Four loose leads hang from a busbar plug to the terminals of a breaker. A fitter has to offer all four up at once, so something must hold them side by side in the right order.

Datum: middle of the row of leads; x along the row, y towards the panel, z along the leads; mm.
- Leads: 4.2 across the insulation, parallel to z, at x -17.25, -5.75, 5.75 and 17.25.
- Breaker: 45 wide. The part stays within that width.
- Ferrules with 5.4 collars are already on the leads, so the part goes on sideways, pushed towards +y by hand.

The only load is the leads' own springiness. It must not slide down by itself. The panel is dry, and plastics in it must be flame-retardant. Yearly need: 30,000.

Because the ferrules are already on, closed rings are out. I use four open clips on a spine, all facing the panel.

Each clip is an omega with a 1 mm wall. Its bore is 3.9 mm, so it squeezes the 4.2 mm insulation and stays where it is put. The neck is about 3.3 mm wide, and lips flare out from it to lead the wire in. Clips 5.6 mm high keep the leads parallel. The spine, 1.2 x 2.4 mm, sets the 11.5 mm pitch, and the whole comb is 43 mm wide.

Unfilled PA6 V0 lets the clips open without cracking, where a glass-filled grade would be stiffer and more brittle. It is injection moulded with the bores along the draw, so the mould needs no slides. The clip walls thin slightly towards the top for draft. Ledges 0.8 mm thick lie at the foot of the first three clips.

The part in CadQuery (millimetres):

```python
"""Comb."""

from math import cos, radians, sin, tan
import cadquery as cq

DRAFT = 0.5  # degrees, on each face of the clip walls
SLOPE = tan(radians(DRAFT))
COMB_PITCH = 11.5
CLIP_BORE, CLIP_T, CLIP_H, CLIP_WRAP = 3.9, 1, 5.6, 25
LIP_R, LIP_TURN, LIP_L = 1, 95, 1.3
SPINE_Y, SPINE_T, SPINE_H = -3, 1.2, 2.4
LEDGE_W, LEDGE_L, LEDGE_T, LEDGES, LEDGE_EXTRA, LEDGE_R = 5.5, 3, 0.8, 3, 0.8, 1
LEAD_X = [(i - 1.5) * COMB_PITCH for i in range(4)]


def polar(radius, angle, center=(0, 0)):
    return (
        center[0] + radius * cos(radians(angle)),
        center[1] + radius * sin(radians(angle)),
    )


def clip_section(thickness, z):
    """An omega that is open to the rear, with lead-in lips."""
    middle = (CLIP_BORE + CLIP_T) / 2
    half = thickness / 2
    neck = polar(middle + LIP_R, CLIP_WRAP)
    lip_angle = CLIP_WRAP + 90 - LIP_TURN

    def side(offset):
        """Ring end, middle of the neck, neck end and lip end."""
        radius = LIP_R - offset
        neck_end = polar(radius, lip_angle + 90, neck)
        return [
            polar(middle + offset, CLIP_WRAP),
            polar(radius, CLIP_WRAP + 180 - LIP_TURN / 2, neck),
            neck_end,
            polar(LIP_L + (thickness - CLIP_T) / 2, lip_angle, neck_end),
        ]

    outer, inner = side(half), side(-half)
    outer_left = [(-x, y) for x, y in outer]
    inner_left = [(-x, y) for x, y in inner]
    return (
        cq.Workplane("XY", origin=(0, 0, z))
        .moveTo(*outer[0])
        .threePointArc(outer[1], outer[2])
        .lineTo(*outer[3])
        .lineTo(*inner[3])
        .lineTo(*inner[2])
        .threePointArc(inner[1], inner[0])
        .threePointArc((0, half - middle), inner_left[0])
        .threePointArc(inner_left[1], inner_left[2])
        .lineTo(*inner_left[3])
        .lineTo(*outer_left[3])
        .lineTo(*outer_left[2])
        .threePointArc(outer_left[1], outer_left[0])
        .threePointArc((0, -half - middle), outer[0])
        .close()
        .val()
    )


sections = [
    clip_section(CLIP_T, 0),
    clip_section(CLIP_T - 2 * CLIP_H * SLOPE, CLIP_H),
]
clip = cq.Workplane(obj=cq.Solid.makeLoft(sections, True))

comb = cq.Workplane("XY", origin=(0, SPINE_Y, 0)).box(
    LEAD_X[-1] - LEAD_X[0], SPINE_T, SPINE_H, centered=(True, False, False)
)
# ledges under the first three clips; the first wraps the comb's end
ledges = (
    cq.Workplane("XY")
    .pushPoints([(x, SPINE_Y - LEDGE_L) for x in LEAD_X[:LEDGES]])
    .box(LEDGE_W, LEDGE_L + SPINE_T, LEDGE_T, centered=(True, False, False))
)
wrap_w = LEDGE_W / 2 + LEDGE_EXTRA
wrap = cq.Workplane("XY", origin=(LEAD_X[0] - wrap_w, SPINE_Y - LEDGE_L, 0)).box(
    wrap_w, LEDGE_L - SPINE_Y, LEDGE_T, centered=False
)
comb = (
    comb.union(ledges)
    .union(wrap)
    .edges("|Z")
    .edges("<X")
    .edges("<Y")
    .fillet(LEDGE_R)
)

bores = (
    cq.Workplane("XY")
    .pushPoints([(x, 0) for x in LEAD_X])
    .circle(CLIP_BORE / 2 + CLIP_T / 2)
    .extrude(CLIP_H, both=True)
)
comb = comb.cut(bores)
for x in LEAD_X:
    comb = comb.union(clip.translate((x, 0, 0)))

result = comb
```
